- When the cover of a fibre splicer shuts, a small ceramic pad seats the bare glass fibre in its groove. This part carries the pad and guides it up and down in the cover.
- Two per machine, 3,000 a year.
- Datum: the fibre's axis, heights upward, cover shut.
- Pad: 3 across, 2 thick, with a socket 1.45 across and 1 deep in its top. Hanging free, its sole must stand 0.7 below the fibre's axis, and it must be able to rise by 1.6.
- Guide in the plastic cover: a reamed 2.0 bore from 16 to 24. Below it lies a spring pocket 3.4 across, open at 11, in a post 5.4 across there.
- Spring: 3.1 outside, 0.2 wire, 8.1 free, 0.07 N/mm, seated at height 16. The fibre should feel 0.1 to 0.2 N.
- The pad may wander sideways by 0.5 at most.
- Spring and stem go in from below and must stay in when the cover is open. The guide can be reached from above until it is screwed into the cover. Free height above the guide: to 30. It runs dry.

A slim round part with steps is a turning job. It is 6061 aluminium, anodised for a hard skin that runs dry in the plastic guide.

The shank is 1.96 mm in the 2.0 mm bore. Over 8 mm of guide that lets the stem tilt by 0.04 / 8, so the sole, 16.7 mm below the guide, wanders about 0.1 mm each way.

A 4 mm collar takes the spring. At rest it stands 1.6 mm below the post, and its edge meets the post's rim after just that lift. The spring is then 6.6 mm long at rest and gives 0.11 N, rising to about 0.16 N on the fibre.

A groove at the top, 1.5 mm across and 0.5 mm wide, takes a retaining clip. The clip rests on the guide and sets the hanging height. The clip is 0.4 mm thick, and the stem hangs on it by the groove's upper flank, so that flank lies 0.4 mm above the guide and the groove runs from 22.6 to 23.1 mm above the top of the pad. A groove that began level with the guide would have its upper flank 0.5 mm above it, and the sole would stand 0.8 mm below the fibre's axis, not 0.7. Below the collar the stem is 2.6 mm thick and ends in a 1.3 mm spigot, 0.8 mm long, which is bonded into the pad.

CAD program (CadQuery, mm):

```python
"""Presser stem."""

import cadquery as cq

ARC_Z = 110.0
PRESSER_DROP = 0.7
PRESSER_LIFT = 1.6
PAD_T = 2.0
POST_Z = 121.0
STEM_D = 1.96
STEM_GUIDE_Z = 134.0
STEM_Z = ARC_Z - PRESSER_DROP + PAD_T
STEM_CLIP = STEM_GUIDE_Z - STEM_Z
CLIP_GROOVE = (1.5, 0.5)
CLIP_T = 0.4


def spun(profile):
    """A profile (radius, z) revolved about z."""
    return cq.Workplane("XZ").polyline(profile).close().revolve(360, (0, 0, 0), (0, 1, 0))


def make_presser_stem():
    """From the top of its pad upward; the collar takes the spring and stops on the post."""
    r, stop, (groove_d, groove_w) = STEM_D / 2, POST_Z - PRESSER_LIFT - STEM_Z, CLIP_GROOVE
    flank = STEM_CLIP + CLIP_T  # the stem hangs on its clip by this upper flank
    groove = [
        (r, flank - groove_w),
        (groove_d / 2, flank - groove_w),
        (groove_d / 2, flank),
        (r, flank),
    ]
    return spun([
        (0, -0.8),
        (0.65, -0.8),
        (0.65, 0),
        (1.3, 0),
        (1.3, stop - 1.6),
        (2, stop - 0.9),
        (2, stop),
        (r, stop),
        *groove,
        (r, STEM_CLIP + 1.3),
        (0.8, STEM_CLIP + 1.5),
        (0, STEM_CLIP + 1.5),
    ])


result = make_presser_stem()
```
